- Protects a planar laser scanner on a rover's nose when the rover pushes against something.
- Datum: the scanner's upright axis and the floor.
- Scanner: radius 72 mm at its lower end and 70 mm at its upper end. Its window, from 168 to 270 mm high, must stay free all round.
- Nose plate: a flat upright face 71.8 mm behind the axis, 240 mm wide, with an opening of 146 mm in the middle. M5 fixings at ±98 mm, at heights of 152 and 298 mm.
- The same piece is used at both heights.
- Load: 1,310 N from straight ahead on one piece, which is all the empty rover's tyres can push.
- Gravel, grass, splashes. Two per rover, 40 a year.

A hoop round the scanner's front takes the push and leads it past both sides into the plate. It is a strip of 4.76 mm 5052 sheet, laser-cut, rolled to 83 mm outside radius and bent out into two feet. 5052 takes these bends without cracking.

The strip is 30 mm high. At the lower fixing, 152 mm up, it ends 1 mm below the window, so it can't be higher.

That leaves the thickness to carry the load. As an arch on pinned feet, the hoop bends with about 0.26 × 1,310 × 80.6 = 27,500 N mm at its crown. Its surface yields at 193 × 113 = 21,900 N mm, the full section at 193 × 170 = 32,800. So this push can leave a slight set, and a loaded rover can fold it.

Inside, 6 mm stay free to the scanner's lower end. The feet reach out to ±108 mm. Their 5.5 mm holes are drilled after bending, so that errors from rolling don't shift them.

CAD program (build123d, mm):

```python
"""Guard. The origin lies on the scanner's axis, halfway up the strip and not on the floor; -y points forward."""

import math
from build123d import *

THICK = 4.76
THICK_BEND = 6
CLEAR = {3: 3.4, 4: 4.5, 5: 5.5, 6: 6.6, 10: 11}  # clearance holes
NOSE_Y = -560
LAP_Y = NOSE_Y + THICK
SCANNER_Y = -627
GUARD_R = 83
GUARD_H = 30
GUARD_SCREW_X = 98
GUARD_FOOT = 108


def bent(plane, line, t, r):
    """The edge of a sheet of thickness t along a middle line, bent to the inside radius r at each corner."""
    line = [Vector(*p) for p in line]
    ways = [(b - a).normalized() for a, b in zip(line, line[1:])]
    normals = [Vector(-w.Y, w.X) for w in [ways[0], *ways, ways[-1]]]
    mitres = [(a + b) * (t / 2 / (1 + a.dot(b))) for a, b in zip(normals, normals[1:])]
    with BuildSketch(plane) as edge:
        with BuildLine():
            Polyline(*[p + m for p, m in zip(line, mitres)], *[p - m for p, m in zip(line, mitres)][::-1], close=True)
        make_face()
        for p, m, a, b in zip(line[1:], mitres[1:], ways, ways[1:]):
            inward = m * math.copysign(1, a.cross(b).Z)
            fillet(edge.vertices().sort_by_distance(p + inward)[0], r)
            fillet(edge.vertices().sort_by_distance(p - inward)[0], r + t)
    return edge.sketch


def holes(plane, places, d):
    with BuildSketch(plane) as discs:
        with Locations(*places):
            Circle(d / 2)
    return discs.sketch


def facing_front(y):
    """A plane across the rover, drawn in x and z; its normal points forward."""
    return Plane.XZ.offset(-y)


reach, side = LAP_Y - SCANNER_Y, GUARD_R - THICK / 2
with BuildPart() as guard:
    for s in (-1, 1):
        extrude(bent(Plane.XY, [(s * GUARD_FOOT, reach - THICK / 2), (s * side, reach - THICK / 2), (s * side, 0)], THICK, THICK_BEND), GUARD_H / 2, both=True)
    with BuildSketch():
        with BuildLine():
            ThreePointArc((-GUARD_R, 0), (0, -GUARD_R), (GUARD_R, 0))
            ThreePointArc((THICK - GUARD_R, 0), (0, THICK - GUARD_R), (GUARD_R - THICK, 0))
            for s in (-1, 1):
                Line((s * GUARD_R, 0), (s * (GUARD_R - THICK), 0))
        make_face()
    extrude(amount=GUARD_H / 2, both=True)
    extrude(holes(facing_front(reach), [(-GUARD_SCREW_X, 0), (GUARD_SCREW_X, 0)], CLEAR[5]), THICK, mode=Mode.SUBTRACT)

result = guard.part
```
